The front half of a moving arm in a laboratory robot needs a light cover over its belt, 500 a year, safe to touch and wiped with solvent. From the beam's right face, the belt's mid-height and the tower's front (y rearward, z up), the beam's left wall at x −39 has M3 threads at y −270 and −465, z −6, and its end is at y −491.5; the belt drive reaches x 15.2, and a rear cover with its outside at x −40 and 17 and its top at z 23 ends at y −241.7. The head's bracket sticks out to the right below z −41 and comes forward to y −450, a guard's edge passes at z 28 and a screen at y −498, and a clip for sliding tubing is screwed on top at x 2, y −275.

The cover rides on the arm, so it is 1 mm 5052-H32, which is light and bends without cracking. It is laser-cut, bent and powder coated.

It continues the rear cover's outline, 57 mm wide, after a seam of 0.6 mm. The inside of the right wall then clears the belt drive by 0.8 mm. The front face at y −493 leaves about 5 mm to the screen.

The left side reaches down to z −46. The right side stops at z −32, so the head's bracket passes 9 mm below it. Only ahead of y −454, where the bracket no longer comes, does it drop to z −46 and close the corner.

Two screws in the left wall hold it, so it lifts off upward. One millimetre of sheet can't hold a thread for the tubing clip, so the top has a hole for a pressed-in M3 nut.

The part in build123d (millimetres):

```python
"""Front arm cover."""

import math
from build123d import *

CLEAR = {2.5: 2.9, 3: 3.4, 4: 4.5, 5: 5.5}
CLINCH = {3: (4.2, 6.3, 1.5), 4: (5.4, 7.9, 2), 6: (8.7, 11, 4)}  # self-clinching nuts: shank, body, height
CLINCH_HOLE = {d: sizes[0] for d, sizes in CLINCH.items()}
COVER_T = 1
ARM_SEAM = -242
ARM_FRONT = -493
ARM_LEFT = -40
ARM_RIGHT = 17
ARM_TOP = 23
ARM_LOW, ARM_SKIRT, ARM_CHIN = -46, -32, -454
COVER_SCREWS_FRONT = (-270, -465)
COVER_SCREW_Z = -6
GUIDE_SCREW = (2, -275)
CUT = Mode.SUBTRACT
WAY = {"x": Vector(1, 0, 0), "y": Vector(0, 1, 0), "z": Vector(0, 0, 1)}


def across(axis, at):
    return {"x": Plane.YZ.offset(at), "y": Plane.XZ.offset(-at), "z": Plane.XY.offset(at)}[axis]


def outline(axis, at, corners):
    """A polygon; a corner with a third number is rounded to that radius."""
    with BuildSketch() as sketch:
        with BuildLine():
            Polyline(*[c[:2] for c in corners], close=True)
        make_face()
        for u, v, radius in (c for c in corners if len(c) > 2):
            fillet(sketch.vertices().sort_by_distance((u, v, 0))[0], radius)
    return across(axis, at) * sketch.face()


def prism(axis, corners, start, end, mode=Mode.ADD):
    extrude(outline(axis, start, corners), amount=abs(end - start), dir=WAY[axis] * math.copysign(1, end - start), mode=mode)


def slab(x, y, z, mode=Mode.ADD):
    """A block between three pairs of faces."""
    with Locations((min(x), min(y), min(z))):
        Box(abs(x[1] - x[0]), abs(y[1] - y[0]), abs(z[1] - z[0]), align=Align.MIN, mode=mode)


def rounds(axis, spots, d, start, end, mode=Mode.ADD):
    with BuildSketch(across(axis, start)) as sketch:
        with Locations(*spots):
            Circle(d / 2)
    extrude(sketch.sketch, amount=abs(end - start), dir=WAY[axis] * math.copysign(1, end - start), mode=mode)


def holes(axis, spots, d, start, end):
    rounds(axis, spots, d, start, end, CUT)


def bent(axis, line, t, start, end, radius=None):
    """Sheet of thickness t, lying to the left of a line of corners, with a bend at each."""
    radius, spots = radius or t, [Vector(*p) for p in line]
    ways = [(b - a).normalized() for a, b in zip(spots, spots[1:])]
    near, far = [], []
    for spot, before, after in zip(spots, [ways[0], *ways], [*ways, ways[-1]]):
        inner = spot + Vector(-before.Y - after.Y, before.X + after.X) * (t / (1 + before.dot(after)))
        turn = before.cross(after).Z
        radii = [(), ()] if abs(turn) < 1e-9 else [(radius + t,), (radius,)] if turn > 0 else [(radius,), (radius + t,)]
        near.append((spot.X, spot.Y, *radii[0]))
        far.append((inner.X, inner.Y, *radii[1]))
    prism(axis, near + far[::-1], start, end)


BEAM_LEFT = ARM_LEFT + COVER_T


def arm_cover_section(start, end, screws):
    bent("y", [(ARM_RIGHT, ARM_SKIRT), (ARM_RIGHT, ARM_TOP), (ARM_LEFT, ARM_TOP), (ARM_LEFT, ARM_LOW)], COVER_T, start, end)
    holes("x", [(y, COVER_SCREW_Z) for y in screws], CLEAR[3], ARM_LEFT, BEAM_LEFT)


bend, right = 2 * COVER_T + 0.3, (ARM_RIGHT - COVER_T, ARM_RIGHT)
with BuildPart() as cover:
    arm_cover_section(ARM_SEAM - 0.3, ARM_FRONT + bend, COVER_SCREWS_FRONT)
    bent("x", [(ARM_SEAM - 20, ARM_TOP), (ARM_FRONT, ARM_TOP), (ARM_FRONT, ARM_LOW)], COVER_T, ARM_LEFT + bend, ARM_RIGHT - bend)
    # face and skirts reach out to close the corners
    prism("y", [(ARM_LEFT, ARM_TOP - 4), (ARM_RIGHT, ARM_TOP - 4), (ARM_RIGHT, ARM_LOW, 2), (ARM_LEFT, ARM_LOW, 2)], ARM_FRONT, ARM_FRONT + COVER_T)
    edge = ARM_FRONT + COVER_T + 0.3
    prism("x", [(edge, ARM_TOP - 4), (ARM_CHIN, ARM_TOP - 4), (ARM_CHIN, ARM_LOW, 2), (edge, ARM_LOW)], *right)
    slab((ARM_LEFT, BEAM_LEFT), (edge, edge + 5), (ARM_LOW, ARM_TOP - 4))
    holes("z", [GUIDE_SCREW], CLINCH_HOLE[3], ARM_TOP - COVER_T, ARM_TOP)

result = cover.part
```
